The cable room of a robot's base is open below, and has to be closed before the base is bolted down. The base's mounting plane is the datum. Above it lies a round recess, 300 mm across and 7 mm deep, round an opening of about 293 mm. Four M4 threads are evenly spaced on a 288 mm circle, in 20 mm bosses that reach into the opening and end flush with the recess's floor. A greased 14 mm cable bundle moves about 2 mm above that floor, so nothing may stand up into the room. Nothing may project below the mounting plane either, screw heads included. The closure carries only itself and, at worst, the bundle's weight, and keeps dust and vermin out. 1,500 are used each year.

With almost no load, the closure can be as thin as handling allows: a plain disc of 2 mm DC01 sheet, laser-cut and powder-coated, which weighs about 1.1 kg. A flat disc also leaves the moving cables their full 2 mm.

The height adds up. The sheet takes 2 mm of the 7 mm recess and an M4 cap head 4 mm, so the heads end 1 mm inside the mounting plane, and they need no countersinks.

At 299 mm the disc has 0.5 mm of play all round, enough for the coating and for dropping it in by hand, and still rests on about 3 mm of ledge. It is bedded there on a thin bead of sealant, since four screws 204 mm apart don't press a thin sheet dust-tight. Four 4.5 mm holes match the threads. They lie close to the rim, with 3.25 mm of metal outside them, which is enough for a piece that only hangs from its screws.

The model, in build123d:

```python
"""Bottom plate. z = 0 is the face against the recess's floor, 7 mm above the mounting plane, and z points down."""

import math
from build123d import *

SHEET = 2
CLEAR = {3: 3.4, 4: 4.5, 5: 5.5, 6: 6.6, 8: 9, 10: 11}


def polar(r, degrees, centre=(0, 0)):
    return (centre[0] + r * math.cos(math.radians(degrees)), centre[1] + r * math.sin(math.radians(degrees)))


def ring(d, count, centre=(0, 0)):
    """Evenly spaced spots on a pitch circle, half a step off the first axis."""
    return [polar(d / 2, (k + 0.5) * 360 / count, centre) for k in range(count)]


def outline(corners):
    """A flat face through corners (a, b) or (a, b, radius)."""
    spots, turns = [Vector(*c[:2]) for c in corners], []
    for k, (here, corner) in enumerate(zip(spots, corners)):
        back, on = (spots[k - 1] - here).normalized(), (spots[(k + 1) % len(spots)] - here).normalized()
        if len(corner) == 2:
            turns.append([here])
            continue
        r, half = corner[2], math.radians(back.get_angle(on)) / 2
        crown = here + (back + on).normalized() * (r / math.sin(half) - r)
        turns.append([here + back * (r / math.tan(half)), crown, here + on * (r / math.tan(half))])
    edges = []
    for turn, following in zip(turns, turns[1:] + turns[:1]):
        if len(turn) == 3:
            edges.append(Edge.make_three_point_arc(*turn))
        if (following[0] - turn[-1]).length > 1e-6:
            edges.append(Edge.make_line(turn[-1], following[0]))
    flat = Face(Wire(edges))
    return flat if flat.normal_at().Z > 0 else outline(corners[::-1])


def disc(d, centre=(0, 0)):
    return Pos(*centre) * Face(Wire.make_circle(d / 2))


BOTTOM_SCREWS = ring(288, 4)
corners = disc(299)
thickness = SHEET
holes = [(BOTTOM_SCREWS, CLEAR[4])]
windows = ()

with BuildPart() as flat:
    with BuildSketch():
        add(corners if isinstance(corners, Face) else outline(corners))
        for window in windows:
            add(outline(window), mode=Mode.SUBTRACT)
        for spots, d in holes:
            with Locations(spots):
                Circle(d / 2, mode=Mode.SUBTRACT)
    extrude(amount=thickness)

result = flat.part
```
